- Front half of a tilting camera housing under a drone's nose. It holds the camera and half of a small servo.
- Datum: the tilt axis along x, y rearward, z up with the view level (mm).
- Rear half: meets it on the plane y 0. Two 1.7 × 5 screws come from behind at (±5.2, z 7.6).
- Fixed stub axles, 6 across, reach in from each side to x ±10.6.
- Camera: lens at x 0, z −10, looking forward. Barrel 7 across and 3.5 long, then a body 8 mm square.
- Servo: x −6 to 9, z −12 to 4, 8.2 deep, centred on y 0. Peak torque 25 mN·m.
- Two trim plates, 1 thick, close the face: the upper one z −2 to 9.9, up to 17.8 wide; the lower one z −14.5 to −5.3, up to 13.8 wide.
- Room: side cheeks at x ±13.25, and a roof at z 19.8. Tilt runs from 45° up to 90° down.
- Dry use, 200,000 a year.

Splitting the pod on the tilt axis lets both halves close round the servo. Each half also leaves a simple mould, so I use injection-moulded ABS with 1.1 mm walls.

- **Bearings.** Half bores of 6.25 mm run on the 6 mm axles. Their bosses end at x ±13.15, just inside the cheeks.
- **Reach.** The face is 14.7 mm ahead of the axis. Tilted 45° up, its top edge rises to about z 18.5, under the roof at 19.8.
- **Servo.** Ribs cut to its outline with 0.05 mm of play take its torque, so it needs no screws.
- **Camera.** The barrel enters a 7.1 mm collar and stops on a 0.7 mm lip with a 5.6 mm aperture. Two cheeks, less than 0.1 mm from the square body, keep the picture upright.
- **Windows.** Stepped recesses give each trim plate a floor to be glued on, with 0.1 mm round it. Their sides flare forward for release.
- **Screws.** Two bosses reach back to the joint plane with tapered pilot holes.

The model, in CadQuery:

```python
"""Pod front."""

import math
import cadquery as cq

THIN = 1.1
DRAFT = 0.75
PILOT = 1.4
BOSS = 3.8
POD_FACE, POD_FACET, POD_BACK, POD_EDGE, WINDOW_EDGE = 14.7, 10.6, 11, 0.5, 0.3
POD_FRONT = [(9.5, -16.6, 2.0), (8.9, -3.5), (11.0, 11.5, 2.6)]
POD_BODY = [(11.5, -16.9, 1.6), (12.0, -3.5), (12.3, 11.8, 3.4)]
POD_REAR = [(9.8, -12.5, 1.6), (10.4, -3.5), (10.6, 10, 3.4)]
UPPER_WINDOW = [(7.5, -2.9, 1.8), (9.9, 10.7, 1.6)]
UPPER_DEPTH = 1.2
LOWER_WINDOW, LOWER_DEPTH, LOWER_LENS = [(7.3, -15.3, 1.5), (7.8, -4.4, 1.2)], 2.0, (0, -10)
FASCIA = 1
LENS_D = 7
POD_SCREW = (5.2, 7.6)
CAMERA_W = 8
CAMERA_BARREL = 3.5
APERTURE = 5.6
CAMERA_LIP = 0.7
LENS_AHEAD = POD_FACE - LOWER_DEPTH - FASCIA - CAMERA_LIP
SERVO, AXLE_D = (-6, 9, 8.2, -12, 4), 6  # x from, x to, depth, z from, z to
DRUM_X = (13.4, 17.3, 19)


def tan(angle):
    return math.tan(math.radians(angle))


def both(half):
    """The whole outline from its +x half."""
    return [*half, *((-p[0], *p[1:]) for p in reversed(half))]


def rect(x0, x1, y0, y1, radius=0):
    return [(x0, y0, radius), (x1, y0, radius), (x1, y1, radius), (x0, y1, radius)]


def corners(points):
    """Each corner with the unit ways to its neighbours, and its radius."""
    at = [cq.Vector(p[0], p[1]) for p in points]
    return [
        (p, (at[k - 1] - p).normalized(), (at[(k + 1) % len(at)] - p).normalized(), (*points[k], 0)[2])
        for k, p in enumerate(at)
    ]


def inset(points, by):
    """The outline moved inward."""
    moved = []
    for p, back, on, radius in corners(points):
        a, b = cq.Vector(back.y, -back.x), cq.Vector(-on.y, on.x)
        p = p + (a + b) * (by / (1 + a.dot(b)))
        moved.append((p.x, p.y, radius and max(radius - by, 0.25)))
    return moved


def outline(points, ahead):
    """A closed wire with round corners, this far ahead."""
    path = cq.Workplane("XZ", origin=(0, -ahead, 0))
    for k, (p, back, on, radius) in enumerate(corners(points)):
        half = back.getAngle(on) / 2
        run = radius / math.tan(half)
        a, b = p + back * run, p + on * run
        path = path.lineTo(a.x, a.y) if k else path.moveTo(a.x, a.y)
        if radius:
            middle = p + (back + on).normalized() * (radius / math.sin(half) - radius)
            path = path.threePointArc((middle.x, middle.y), (b.x, b.y))
    return path.close().val()


def tower(*levels):
    """A loft through (height, outline) levels."""
    return cq.Workplane(obj=cq.Solid.makeLoft([outline(points, z) for z, points in levels], True))


def rib(points, root, tip):
    """A block that has this outline at its tip and widens to its root."""
    return tower((tip, points), (root, inset(points, -abs(tip - root) * tan(DRAFT))))


def cone(at, z0, z1, d0, d1, plane):
    solid = cq.Solid.makeCone(d0 / 2, d1 / 2, z1 - z0, cq.Vector(*at, z0), cq.Vector(0, 0, 1))
    return cq.Workplane(obj=solid.moved(cq.Plane.named(plane).location))


def rod(at, z0, z1, d, plane="XZ"):
    return cq.Workplane(plane).workplane(offset=z0).moveTo(*at).circle(d / 2).extrude(z1 - z0)


def pilot(at, depth):
    """The tapered hole that a tapping screw forms its thread in."""
    return cone(at, 0, depth, PILOT, PILOT - 2 * depth * tan(0.6), "XZ")


def pair(solid):
    return solid.mirror("YZ", union=True)


def camera_seat():
    """A collar for a camera's barrel and two cheeks that clock its square body."""
    half = CAMERA_W / 2 + 0.03
    z = LOWER_LENS[1]
    cheek = rib(
        rect(half + 0.06, half + THIN, z + 0.5 - half, z + half - 0.5),
        LENS_AHEAD,
        LENS_AHEAD - CAMERA_BARREL - 1.8,
    )
    collar = rod(LOWER_LENS, LENS_AHEAD + 1 - CAMERA_BARREL, LENS_AHEAD, LENS_D + 2.3)
    return collar.union(pair(cheek))


def pod_body(deep=0):
    front, body, rear = (inset(both(half), deep) for half in (POD_FRONT, POD_BODY, POD_REAR))
    block = tower(
        (deep - POD_BACK, rear),
        (-5.5, inset(body, 0.15)),
        (0, body),
        (POD_FACET - deep / 3, inset(body, 0.2)),
        (POD_FACE - deep, front),
    )
    return block if deep else block.faces("<Y").edges().fillet(POD_EDGE)


def pod_window(half, depth, grow):
    return tower(
        (POD_FACE - depth - FASCIA - grow, inset(both(half), 0.75 - grow)),
        (POD_FACE - depth, inset(both(half), 0.7 - grow)),
        (POD_FACE + 0.3, inset(both(half), -0.1 - grow)),
    )


def pod_windows(grow=0):
    """The two recesses in the face, down to the floors that the fascias are glued on."""
    upper = pod_window(UPPER_WINDOW, UPPER_DEPTH, grow)
    return upper.union(pod_window(LOWER_WINDOW, LOWER_DEPTH, grow))


def pod_half():
    """The front half of the pod with its bearings and the ribs that hold the servo."""
    x0, x1, depth, z0, z1 = SERVO
    (x, z), boss = POD_SCREW, BOSS / 2
    ribs = (
        pair(rib(rect(x - THIN / 2, x + THIN / 2, -20, z), POD_FACE, 0))
        .union(pair(rib(rect(x, 15, -5.6, -5.6 + THIN), POD_FACE, 0)))
        .cut(rib(rect(x0 - 0.05, x1 + 0.05, z0 - 0.05, z1 + 0.05), -1, depth / 2 + 0.05))
        .union(pair(rib(rect(x - boss, x + boss, z - boss, 20, boss - 0.2), POD_FACE, 0)))
        .union(pod_windows(THIN))
        .intersect(pod_body(THIN / 2))
    )
    return (
        pod_body()
        .union(pair(cone((0, 0), 11.3, DRUM_X[0] - 0.25, AXLE_D + 5, AXLE_D + 2.2, "YZ")))
        .cut(pod_body(THIN))
        .union(ribs)
        .cut(pair(rod((0, 0), 10, 15, AXLE_D + 0.25, "YZ")))
        .intersect(cq.Workplane("XZ").rect(60, 60).extrude(20))
    )


part = pod_half().union(camera_seat()).cut(pod_windows())
window_edges = [edge for wire in part.faces("<Y").val().innerWires() for edge in wire.Edges()]
part = part.newObject(window_edges).fillet(WINDOW_EDGE)

result = (
    part.cut(rod(LOWER_LENS, LENS_AHEAD - CAMERA_BARREL, LENS_AHEAD, LENS_D + 0.1))
    .cut(rod(LOWER_LENS, LENS_AHEAD, POD_FACE, APERTURE))
    .cut(pair(pilot(POD_SCREW, POD_FACET)))
)
```
